The back of a welding robot's base has an opening through which all its cables enter. This part closes it and carries the connectors.

Datum: x from the base's centre line, positive towards the signal socket; z up from the base's underside.

- Opening: x ±104, z 48 to 164. The flat face round it reaches x ±133, and from z 26, just above the base's foot, to z 184.
- Threads in the base: M5 at (±104, 41) and (±104, 173).
- Two size 10B sockets centred at (±68, 141). Each body needs 66 × 36 mm and has M4 screws at ±41.5, ±16 from its centre. The outer ones, at x ±109.5, lie over the base's metal, which has a 5.5 mm hole, 2 mm deep, behind each for its tip.
- An M32 cable gland at (−79, 76), with a nut inside.
- An inner bracket with M4 threads at (−38, 88) and (−38, 108).
- A socket must be changeable from outside.
- Plugs are pushed and pulled by hand; indoor dust and spatter.
- 800 a year.

Everything here lies in one plane, so the part is a flat blank. I laser-cut it from DC01 steel sheet, 234 × 146 mm, which laps the opening by at least 13 mm all round and stays inside the base's flat face.

The thickness is 4 mm because the sockets screw straight into it. An M4 thread then has 4/0.7 = 5.7 turns, and no nuts are needed behind, so a socket comes off from outside.

The cut-outs are 66 × 36 mm with 2 mm corners. The gland has a plain 32.5 mm hole and is held by its own nut. The M5 holes are 5.5 mm, and the bracket's two are 4.5 mm, with the screw heads outside. That lets the bracket and all connectors be fitted on the bench before the panel goes onto the base. Paint keeps rust off.

The model, in CadQuery:

```python
"""Connector panel."""

import cadquery as cq


def about(centre, spots): return [(centre[0] + a, centre[1] + b) for a, b in spots]


def paired(spots): return [(way * a, b) for a, b in spots for way in (1, -1)]


CLEARANCE = {4: 4.5, 5: 5.5}
BASE_BACK = 158
PANEL_WIDTH, PANEL_BOTTOM, PANEL_TOP, PANEL_RADIUS = 234, 34, 180, 6
PANEL_THICK = 4
SOCKETS = [(68, 141), (-68, 141)]
SOCKET_CUTOUT, SOCKET_HOLES = (66, 36), paired([(41.5, 16), (41.5, -16)])  # heavy-duty housing, size 10B
WELD_INLET = (-79, 76)
INLET_THREAD = 32
PANEL_BOLTS = paired([(104, 41), (104, 173)])  # M5
SOCKET_BOLTS = [s for c in SOCKETS for s in about(c, SOCKET_HOLES)]  # M4
BASE_BRACKET_BOLTS = [(-38, 88), (-38, 108)]  # M4

# spots on the back face are (x, z)
back = cq.Workplane("XZ", origin=(0, BASE_BACK, 0))

panel = (
    back.center(0, (PANEL_BOTTOM + PANEL_TOP) / 2)
    .rect(PANEL_WIDTH, PANEL_TOP - PANEL_BOTTOM)
    .extrude(-PANEL_THICK)
    .edges("|Y")
    .fillet(PANEL_RADIUS)
)

# cut-outs for size 10B heavy-duty housings
cutouts = (
    back.pushPoints(SOCKETS)
    .rect(*SOCKET_CUTOUT)
    .extrude(-PANEL_THICK)
    .edges("|Y")
    .fillet(2)
)

# threads are drawn at their major diameter
result = (
    panel.cut(cutouts)
    .copyWorkplane(back)
    .pushPoints([WELD_INLET])
    .hole(INLET_THREAD + 0.5)
    .copyWorkplane(back)
    .pushPoints(PANEL_BOLTS)
    .hole(CLEARANCE[5])
    .copyWorkplane(back)
    .pushPoints(BASE_BRACKET_BOLTS)
    .hole(CLEARANCE[4])
    .copyWorkplane(back)
    .pushPoints(SOCKET_BOLTS)
    .hole(4)
)
```
